A tubular position sensor reads the tool height of a wire bonder and needs a holder on the side of the head frame. The sensor's body is 20 mm in diameter and free for 33 mm behind a 24 mm flange; its axis lies level, 20 mm out from the frame's flat side, where two M4 threads, 10 mm deep, sit 24 and 34 mm below the axis and 15 mm behind the flange. Technicians must be able to slide the sensor along its axis to set zero and then lock it, and since 0.1 mm of slip would shift the tool by 0.1 mm, it may not creep. The sensor weighs 55 g, its moving core adds almost no force, and the air is clean and about 20 °C; plan for 300 pieces a year.

Zero is set by sliding the sensor, so I hold it in a split ring and not by its flange. The ring grips 23 mm of the 33 mm free length, which keeps the body in line with its core and leaves room to move it.

The bore is 20 mm, with 4 mm of wall below and on the outer side. That wall is the spring that closes when the 1.5 mm slit is pinched. The slit is on top between two ears, and one M4 screw crosses it 19 mm above the axis, 7 mm clear of the sensor. It passes freely through the outer ear and threads into the inner one.

An 8 mm thick foot runs down the frame's side and takes both M4 screws below the ring, where a driver reaches them from outside.

Foot, ring and ears share one outline, so the part is profiled and bored from 6061 bar on the mill. The slit is cut last, while the ring is still stiff for boring. It is anodised.

CAD program (CadQuery, mm):

```python
"""Sensor clamp.

x = 0 is at the frame's two threads, and the flange lies 15 mm from there toward +X.
y and z are measured from the sensor's axis, +Y away from the frame and +Z up.
"""

import cadquery as cq

CLEAR = {2: 2.4, 3: 3.4, 4: 4.5, 5: 5.5, 6: 6.6, 8: 9}
FRAME_HALF = 45
SENSOR_Y = 65
SENSOR_D = 20
CLAMP_SLIT = 1.5
SENSOR_SEATS = [(0, z) for z in (-24, -34)]
SENSOR_PINCH = (-4, 19)


foot = FRAME_HALF - SENSOR_Y
clamp = (
    cq.Workplane("YZ", origin=(-16, 0, 0))
    .polyline([
        (foot, -40), (foot + 8, -40), (foot + 8, -14), (14, -14), (14, 10),
        (10, 13), (10, 26), (-10, 26), (-10, 14), (foot, 10),
    ])
    .close()
    .extrude(23)
)
for y, z, r in [(foot + 8, -14, 3.5), (14, -14, 12), (14, 10, 6), (10, 13, 3.5), (-10, 14, 3.5)]:
    clamp = clamp.edges(cq.selectors.NearestToPointSelector((-4.5, y, z))).fillet(r)

sensor_bore = cq.Workplane("YZ", origin=(-17, 0, 0)).circle(SENSOR_D / 2).extrude(25)
slit = cq.Workplane("XY").box(25, CLAMP_SLIT, 27, centered=(True, True, False)).translate((-4.5, 0, 0))
seat_holes = (
    cq.Workplane("XZ", origin=(0, foot, 0))
    .pushPoints(SENSOR_SEATS)
    .circle(CLEAR[4] / 2)
    .extrude(-9)
)
pinch_clearance = (
    cq.Workplane("XZ", origin=(0, 10, 0)).center(*SENSOR_PINCH).circle(CLEAR[4] / 2).extrude(10)
)
pinch_pilot = cq.Workplane("XZ").center(*SENSOR_PINCH).circle(4 / 2).extrude(11)

result = (
    clamp.cut(sensor_bore)
    .cut(slit)
    .cut(seat_holes)
    .cut(pinch_clearance)
    .cut(pinch_pilot)
)
```
